- Carries a small robot arm on a car's 3 mm deck and houses the servo that turns it. Datum: deck top z = 0, with the turning axis at the centre and x to the rear.
- Deck: three 2.9 mm tapping screws from below, at radius 23 mm and 90°, 210° and 330°. The deck's front edge is 47 mm from the axis.
- SG90 servo, spline up and on the axis. Its ears rest at z = 19, with screw holes at x = -19.2 and 8.6. The case is 22.8 x 12.2 mm and reaches down to z = 1.1. Its lead leaves near the bottom at the +x end, and the plug must get out.
- Ball bearing 40 x 50 x 6 mm, top face at z = 29.8, outer ring held here. It is clamped by 2 mm screws with 6 mm heads.
- The turning disc's underside is at z = 32 and must not rub.
- Load: 1.4 N of weight and 0.12 N·m of tilt.
- Indoor; 50 a year.

One print can hold both servo and bearing in line with the axis, so I make it a PLA drum, printed on its foot.

The drum is 70 mm across with a 3 mm wall, and its rim stops at z = 31.5, half a millimetre under the disc. Three lugs inside carry the bearing's outer ring in a 50.1 mm seat. The clamping screws stand at radius 27 mm, so their 6 mm heads overlap the ring by 1 mm. The lugs slope underneath and print without supports.

Two pillars take the servo's ears. The floor is open between them, because the case hangs to 1.1 mm above the deck. The lead would foul one pillar, so that pillar is cut away at the side; the servo goes down 4.6 mm beside its seat and then slides across. A 9 x 5 mm port in the wall lets the plug out.

The deck screws bite in bosses 9 mm high. The foot is 4 mm thick and spreads into three lobes, each with a 4.3 mm hole.

The model, in build123d:

```python
"""Base."""

import math
from build123d import *

UP = (Align.CENTER, Align.CENTER, Align.MIN)
SIDES = (-1, 1)
PLAY = 0.3  # between printed pieces that run on each other
PUSH = 0.2  # between printed pieces that are pushed together
LEAD_IN = 0.4
M4_RUN = 4.3
PILOT_SMALL, PILOT_LARGE = 1.6, 2.3  # for tapping screws 2 and 2.9
SERVO_L = 22.8
SERVO_W = 12.2
SERVO_UP = 6.8
SERVO_AXIS = 6.1
SERVO_EARS = 32.3
SERVO_HOLE_PITCH = 27.8
SERVO_COLLAR_H = 4
SPLINE_H = 3
HORN_WEB = 1.2
SERVO_MID = SERVO_AXIS - SERVO_L / 2
SERVO_HOLES = [SERVO_MID + i * SERVO_HOLE_PITCH / 2 for i in SIDES]
SERVO_WINDOW = (SERVO_L + 0.5, SERVO_W + 0.5)
SPLINE_TOP = SERVO_UP + SERVO_COLLAR_H + SPLINE_H
HORN_TOP = SPLINE_TOP + HORN_WEB
HORN_FLOOR = 2  # from the top of the servo's horn to the top of the turning disc
DRUM_R, DRUM_H, DRUM_WALL, DRUM_FLOOR = 35, 32, 3, 2
RIM_GAP = 0.5  # between drum and turret, which never touch
RACE_D = 50
RACE_W = 6
RACE_RING = 1.5
RACE_LUG_W, RACE_LUG_FLOOR, RACE_SCREW_CIRCLE = 16, 1.4, 27  # three lugs in the drum hold the outer ring
WAIST_FLANGE_T = 2.2
PILLAR_OVER, PILLAR_EDGE, LEAD_WAY, SERVO_SIDESTEP = 1.5, 2.5, (4.6, 4.6), 4.6  # the waist servo goes down beside its seat, then across
FOOT_T, FOOT_BLEND, FOOT_R, LOBE_R, LOBE_CIRCLE, LOBE_HOLE_CIRCLE, LOBE_ANGLE = 4, 4, 36.5, 22.5, 29, 44, 110
BASE_SCREW_CIRCLE, BASE_SCREW_ANGLE, BASE_BOSS_D, BASE_BOSS_H = 23, 90, 7, 9  # the deck screws bite in these bosses from below
BASE_PORT_ANGLE, BASE_PORT_Z, BASE_PORT = 40, 13, (9, 5)  # passes the servo's plug
DISC_T = 4
WAIST_SERVO_H = DRUM_H + DISC_T - HORN_FLOOR - HORN_TOP
RACE_TOP = DRUM_H - WAIST_FLANGE_T


def polar(r, angle, start=(0, 0)):
    return (start[0] + r * math.cos(math.radians(angle)), start[1] + r * math.sin(math.radians(angle)))


BASE_SCREWS = [polar(BASE_SCREW_CIRCLE, BASE_SCREW_ANGLE + 120 * k) for k in range(3)]
RACE_SCREWS = [polar(RACE_SCREW_CIRCLE, 120 * k) for k in range(3)]


def outline(points):
    """A polygon through points in either order."""
    area = sum(a[0] * b[1] - a[1] * b[0] for a, b in zip(points, points[1:] + points[:1]))
    with BuildSketch() as sketch:
        Polygon(*(points if area > 0 else points[::-1]), align=None)
    return sketch.sketch


inner, rim = DRUM_R - DRUM_WALL, DRUM_H - RIM_GAP
seat, ledge, floor = (RACE_D + PUSH / 2) / 2, RACE_D / 2 - RACE_RING + PLAY, RACE_TOP - RACE_W
with BuildPart() as lugs:  # they carry the bearing's outer ring
    with BuildSketch(Plane.XZ):
        add(outline([(DRUM_R - 1, RACE_TOP), (seat + LEAD_IN, RACE_TOP), (seat, RACE_TOP - LEAD_IN), (seat, floor), (ledge, floor),
                     (ledge, floor - RACE_LUG_FLOOR), (DRUM_R - 1, floor - RACE_LUG_FLOOR - (DRUM_R - 1 - ledge))]))
    revolve(axis=Axis.Z)
    with BuildSketch():
        with PolarLocations(RACE_SCREW_CIRCLE, 3):
            Rectangle(DRUM_R, RACE_LUG_W)
    extrude(amount=DRUM_H, mode=Mode.INTERSECT)
way_y, way_z = LEAD_WAY[0] / 2, LEAD_WAY[1]
lead_way = outline([(-way_y, 0), (SERVO_W, 0), (SERVO_W, DRUM_H), (PILLAR_EDGE, DRUM_H), (PILLAR_EDGE, way_z + way_y + PILLAR_EDGE), (-way_y, way_z)])
with BuildPart() as base:
    with BuildSketch(Plane.XZ):
        with BuildLine():
            Polyline((DRUM_R + FOOT_BLEND, FOOT_T), (2 * DRUM_R, FOOT_T), (2 * DRUM_R, 0), (0, 0), (0, DRUM_FLOOR), (inner, DRUM_FLOOR),
                     (inner, rim), (DRUM_R, rim), (DRUM_R, FOOT_T + FOOT_BLEND))
            TangentArc((DRUM_R, FOOT_T + FOOT_BLEND), (DRUM_R + FOOT_BLEND, FOOT_T), tangent=(0, -1))
        make_face()
    revolve(axis=Axis.Z)
    with BuildSketch() as foot:
        Circle(FOOT_R)
        with PolarLocations(LOBE_CIRCLE, 3, LOBE_ANGLE):
            Circle(LOBE_R)
        fillet([v for v in foot.vertices() if abs(math.hypot(v.X, v.Y) - FOOT_R) < 0.01], LOBE_R)
    extrude(amount=2 * DRUM_H, mode=Mode.INTERSECT)
    with PolarLocations(LOBE_HOLE_CIRCLE, 3, LOBE_ANGLE):
        Hole(M4_RUN / 2)
    with Locations(*BASE_SCREWS):
        Cylinder(BASE_BOSS_D / 2, BASE_BOSS_H, align=UP)
        Hole(PILOT_LARGE / 2)
    with Locations((SERVO_MID, 0)):  # two pillars carry the SG90's ears
        Box(SERVO_EARS + 2 * PILLAR_OVER, SERVO_W, WAIST_SERVO_H, align=UP)
    with Locations((SERVO_MID, SERVO_SIDESTEP / 2)):
        Box(SERVO_WINDOW[0], SERVO_WINDOW[1] + SERVO_SIDESTEP, WAIST_SERVO_H, align=UP, mode=Mode.SUBTRACT)
    with BuildSketch(Plane.YZ.offset(SERVO_AXIS)):  # the servo's lead passes down beside this pillar and in under it
        add(lead_way)
    extrude(amount=2 * LEAD_WAY[0], mode=Mode.SUBTRACT)
    with Locations(*[(x, 0, WAIST_SERVO_H) for x in SERVO_HOLES]):
        Hole(PILOT_SMALL / 2, 6)
    add(lugs.part)
    with Locations(*[(x, y, RACE_TOP) for x, y in RACE_SCREWS]):
        Hole(PILOT_SMALL / 2, 7.6)
    with Locations(Rot(0, 0, BASE_PORT_ANGLE) * Pos(DRUM_R - DRUM_WALL / 2, 0, BASE_PORT_Z)):
        Box(2 * DRUM_WALL, *BASE_PORT, mode=Mode.SUBTRACT)

result = base.part
```
